Design the cranked frame of a hand brace with a 127 mm throw. Along the spindle axis, x = 0 is the ratchet's middle and the head lies at negative x.

- Ratchet socket: square to the axis at x = 0, bore 12.5 mm, from 33 to 56 mm off the axis; light press fit. A 4 mm pin crosses it at 47.5 mm, parallel to the axis.
- Sweep handle and its two collars: 91.5 mm of straight rod, centred near x = -66. Handle bore 13.5 mm. The collars pass the bends beforehand, with a neck 3.5 mm long and 13.6 mm in bore.
- Head, on the spindle axis: a bearing cup with an 11.5 mm hole seats at x = -176. Beyond it a 10 mm bore reaches 30.8 mm from the seat, then an E-clip (7 mm groove, 0.9 mm thick) with 0.3 mm of play. Room ends at 36.8 mm.
- Loads: 300 N along the axis; 197 N on the handle.
- 5,000 a year.

The push acts 127 mm from the grip and bends it by 38 N m. A 13 mm rod, which suits the handle's bore, then sees 177 MPa, and about 235 MPa on the inside of the bends. C45 carries that with room for the cranking load.

The rod is bent first, while the dies can hold plain bar, and its ends are machined afterwards. All three bends have a 19.5 mm radius, so one die serves. They leave 92.4 mm of straight for the 91.5 mm of handle and collars. The head arm is splayed by 7.5 degrees.

At the head, a 9.94 mm journal leaves a shoulder for the cup, with a 0.8 mm root radius against cracking. The clip groove starts 31.1 mm from the shoulder, which gives the 0.3 mm of play, and the rod ends at 35 mm. The other end is cut to 12.515 mm for a 0.015 mm press fit, and drilled for the pin.

The model, in CadQuery:

```python
"""Bow."""

import math
import cadquery as cq

THROW, ROD_D, BEND_R, SPLAY = 127, 13, 19.5, 7.5
GRIP_SPAN = 129  # between the two arms, along the handle
SHOULDER_X = -176  # the head bears here
ROD_END, SOCKET_D, SOCKET_GRIP, SEAT_R = 33, 12.5, 0.015, 1  # the rod's end is a light press fit in the socket, and a cross pin holds it
JOURNAL_D, JOURNAL_L, JOURNAL_PLAY, JOURNAL_R = 10, 35, 0.06, 0.8
CLIP_D = 7
CLIP_T = 0.9
HEAD_PLAY = 0.3
CUP_FLOOR = 2.3
BALL_D = 3
RACE_T = 2
QUILL_Z = CUP_FLOOR + BALL_D + RACE_T
STEM_L = 19
WEB = 4.5
PAD_Z = QUILL_Z + STEM_L + WEB
SOCKET_L = 56
SOCKET_PIN_AT = 47.5
SOCKET_PIN_D = 4


def tan(degrees):
    return math.tan(math.radians(degrees))


KNEE_X = -GRIP_SPAN - THROW * tan(SPLAY)
BOW_PATH = [(SHOULDER_X - JOURNAL_L, 0), (KNEE_X, 0), (-GRIP_SPAN, -THROW), (0, -THROW), (0, -ROD_END)]
CLIP_Z, SEAT_END = PAD_Z + HEAD_PLAY, SOCKET_L + SEAT_R


def rounded_rect(x, y, width, height, radius):
    """Rounded rectangle with its low corner at x, y."""
    return (
        cq.Sketch()
        .push([(x + width / 2, y + height / 2)])
        .rect(width, height)
        .reset()
        .vertices()
        .fillet(radius)
    )


path = cq.Wire.makePolygon([cq.Vector(x, y, 0) for x, y in BOW_PATH]).fillet(BEND_R)
bow = cq.Workplane("YZ", origin=(BOW_PATH[0][0], 0, 0)).circle(ROD_D / 2).sweep(path)

# head journal
journal = (
    cq.Workplane("XY")
    .placeSketch(
        rounded_rect(SHOULDER_X - 2 * JOURNAL_L, (JOURNAL_D - JOURNAL_PLAY) / 2, 2 * JOURNAL_L, ROD_D, JOURNAL_R)
    )
    .revolve(360, (0, 0, 0), (1, 0, 0))
)
bow = bow.cut(journal)

# clip groove
groove = (
    cq.Workplane("YZ", origin=(SHOULDER_X - CLIP_Z, 0, 0))
    .circle(ROD_D)
    .circle(CLIP_D / 2)
    .extrude(-CLIP_T - 0.05)
)
bow = bow.cut(groove)

bow = bow.faces("<X").edges().chamfer(0.5)
bow = bow.faces(cq.selectors.NearestToPointSelector((0, -ROD_END, 0))).edges().chamfer(0.5)

# seat for the socket
seat = (
    cq.Workplane("XY")
    .placeSketch(
        rounded_rect((SOCKET_D + SOCKET_GRIP) / 2, -SEAT_END, ROD_D, SEAT_END - ROD_END + SEAT_R, SEAT_R)
    )
    .revolve(360, (0, 0, 0), (0, 1, 0))
)
bow = bow.cut(seat)

pin_hole = (
    cq.Workplane("YZ", origin=(0, -SOCKET_PIN_AT, 0))
    .circle(SOCKET_PIN_D / 2)
    .extrude(ROD_D, both=True)
)
bow = bow.cut(pin_hole)

result = bow
```
